Please design the strip that carries the charge gauge's six light points on the forearm of an arm prosthesis. The wearer reads it at a glance, and no live metal may be reachable from outside.

Measure from the first LED. The LEDs sit in one row at 0, 5, 10, 15, 20 and 25 mm, and their tops lie 0.3 mm below the strip's underside. Each shines into a bought press-in light pipe, 3 mm across and 3 mm long under its head. A 2.2 mm tapping screw goes into the housing at -6 mm, on the same line. The housing will be recessed to suit your outline, within -11.5 to 30.5 mm along the row and 11 mm across. Handling and knocks are the only loads. We need 50 a year.

The strip is a flat plate with seven holes. It is printed solid in black PETG, lying flat, without support.

Its thickness is 3 mm, the length of a light pipe, so each pipe ends level with the underside, 0.3 mm above its LED. Little light strays to the next pipe, and the plastic covers the LED strip completely.

The outline is 39 x 9 mm with 1.5 mm corners. Across the row that leaves 3 mm beside each pipe. The pipe holes are reamed to 2.97 mm, since a printed hole is too uneven for a press fit; 0.03 mm holds the pipes without glue.

One screw is enough because the recess keeps the strip from turning. Its 2.6 mm hole lies at one end, clear of the first pipe.

CAD program (CadQuery, mm):

```python
"""Gauge bezel. The origin is the middle of its underside, z points outward, and the first LED lies at x = -9.5."""

import cadquery as cq

PRESS = 0.03
CLEAR = {2.2: 2.6, 2.5: 2.9, 2.9: 3.4, 3: 3.4, 4: 4.5, 6: 6.2}
STRIP_L, STRIP_W, STRIP_T = 39, 9, 3  # the bezel of the charge gauge
GAUGE_X, PIPE_D = [-9.5 + 5 * k for k in range(6)], 3
STRIP_SEAT = (-15.5, 0)

strip = (
    cq.Workplane("XY")
    .box(STRIP_L, STRIP_W, STRIP_T, centered=(True, True, False))
    .edges("|Z")
    .fillet(1.5)
    .faces(">Z")
    .workplane(origin=(0, 0, 0))
    .pushPoints([(x, 0) for x in GAUGE_X])
    .hole(PIPE_D - PRESS)
    .faces(">Z")
    .workplane(origin=(0, 0, 0))
    .pushPoints([STRIP_SEAT])
    .hole(CLEAR[2.2])
)

result = strip
```
